- Job: top plate of a small outdoor rover's body. It closes the box, steadies the mast's foot and carries electronics.
- Datum: mast axis; x right, y forward.
- Box below: 460 × 690 outside, corners 20; M4 threads at (±218, ±30), (±218, ±230), (±30, ±338).
- Frame members below, 20 wide, with M5 nuts at x ±130, y −322.25, −170, 140, 257.75 and 322.25.
- Mast clamp on top: M4 threads at (±25, 0) and (0, −25). It pushes sideways with 190 N.
- Four brace feet, 36 × 3, pass down to the frame at (±185, ±333.75).
- The braces carry a pyramid-shaped cover, which overhangs the box and keeps rain off the deck and its openings.
- Units on top, M4: computer, feet 90 × 90 about (0, −232); router, 80 × 70 about (0, 150); receiver, 46 × 62 about (110, 200).
- Leads pass in 22 mm grommets at (0, 0) and (54, 62).
- A battery, 166 (x) × 175 (y), lifts out centred on (−118, −50).
- Hands must reach drivers at (±105, −192), fuses at (160, 95) and (−152, 96.5), and a board at (148, −45). Cooling air rises here too.
- 5 a year.

The deck is one flat plate with many holes in exact places, so I laser cut it from 3 mm 5052 sheet and powder coat it. It takes the box's own outline, 460 × 690 with 20 mm corners, and so covers the rim all round.

The mast's 190 N acts in the plane of the sheet, where 3 mm is stiff. Ten M5 screws pass it on to the frame members.

The largest opening follows the battery. It is 172 × 198, which leaves 3 mm on each side in x and more in y, and it runs on forward over the left-hand fuses. Three rectangular hatches open the way to both drivers, the right-hand fuses and the board, and let the air up. All hatch corners have a 6 mm radius.

The brace feet get slots of 44 × 5.5, so that they drop through without touching.

The model, in CadQuery:

```python
"""Deck."""

import math
import cadquery as cq

FRONT_Y = 290
BOX_W = 460
BOX_L = 690
BOX_R = 20
SHELL_TOP_BOSSES = [(218, 30), (218, 230), (30, 338)]
BEAM_W = 30
BUSH_FLANGE_T = 1
CHEEK_T = 6
CHEEK_PLAY = 0.25
CHEEK_GAP = BEAM_W + 2 * (BUSH_FLANGE_T + CHEEK_PLAY)
CHEEK_Y, CHEEK_FRONT = (FRONT_Y + s * (CHEEK_GAP / 2 + CHEEK_T) for s in (-1, 1))
PLATE = 3
PROFILE = 20
HIGH_Y = (-CHEEK_FRONT - PROFILE / 2, -170, 140, CHEEK_Y - PROFILE / 2, CHEEK_FRONT + PROFILE / 2)
FRAME_END = HIGH_Y[-1] + PROFILE / 2
PLATE_SCREW_X = 130
DECK_HATCHES = [((76, 200), (-300, -184)), ((-200, -76), (-300, -184)), ((76, 200), (-142, 128))]  # x, y
BATTERY_HATCH = [(-204, -156), (-32, -156), (-32, 42), (-76, 42), (-76, 128), (-204, 128)]
GROMMET_HOLE = 22
CLEARANCE = {3: 3.4, 4: 4.5, 5: 5.5, 6: 6.6, 8: 9}
BRACE_T = 3
BRACE_FOOT_X = (167, 203)
CLAMP_PCD = 50
COMPUTER = dict(at=[(0, -232)], size=(110, 110, 72), feet=(90, 90))
ROUTER = dict(at=[(0, 150)], size=(100, 94, 44), feet=(80, 70))
RECEIVER = dict(at=[(110, 200)], size=(60, 80, 26), feet=(46, 62))
DECK_UNITS = (COMPUTER, ROUTER, RECEIVER)
DECK_GROMMETS_AT = [(0, 0), (54, 62)]
SIDES = (1, -1)


def grid(size):
    return [(sx * size[0] / 2, sy * size[1] / 2) for sx in SIDES for sy in SIDES]


def polar(pcd, count, start=0):
    return [(pcd / 2 * math.cos(a), pcd / 2 * math.sin(a)) for a in (math.radians(start + 360 * k / count) for k in range(count))]


def feet(unit):
    return [(x + dx, y + dy) for x, y in unit["at"] for dx, dy in grid(unit["feet"])]


def shell_bosses():
    """Where the shell is screwed to the deck."""
    return [(sx * x, sy * y) for sy in (-1, 1) for sx in SIDES for x, y in SHELL_TOP_BOSSES]


DECK_BOLTS = [(s * PLATE_SCREW_X, y) for y in HIGH_Y for s in SIDES]
CLAMP_HOLES = polar(CLAMP_PCD, 4)[1:]
CLAMP_BOLTS = [(-y, x) for x, y in CLAMP_HOLES]  # the lugs point forward


def make_deck():
    deck = (
        cq.Workplane("XY")
        .rect(BOX_W, BOX_L)
        .extrude(PLATE)
        .edges("|Z")
        .fillet(BOX_R)
    )
    for d, places in (
        (CLEARANCE[5], DECK_BOLTS),
        (CLEARANCE[4], shell_bosses() + CLAMP_BOLTS + [p for unit in DECK_UNITS for p in feet(unit)]),
        (GROMMET_HOLE, DECK_GROMMETS_AT),
    ):
        deck = deck.cut(cq.Workplane("XY").pushPoints(places).circle(d / 2).extrude(PLATE))

    slots = (
        cq.Workplane("XY")
        .pushPoints(grid((sum(BRACE_FOOT_X), 2 * FRAME_END + BRACE_T)))
        .slot2D(BRACE_FOOT_X[1] - BRACE_FOOT_X[0] + 8, BRACE_T + 2.5)
        .extrude(PLATE)
    )
    deck = deck.cut(slots)  # the braces' feet pass through

    for x, y in DECK_HATCHES:  # a hand reaches drivers, fuses and board, and the cooling air rises into the pyramid
        hatch = (
            cq.Workplane("XY")
            .center(sum(x) / 2, sum(y) / 2)
            .rect(x[1] - x[0], y[1] - y[0])
            .extrude(PLATE)
            .edges("|Z")
            .fillet(6)
        )
        deck = deck.cut(hatch)

    battery_hatch = cq.Workplane("XY").polyline(BATTERY_HATCH).close().extrude(PLATE).edges("|Z").fillet(6)
    return deck.cut(battery_hatch)


result = make_deck()
```
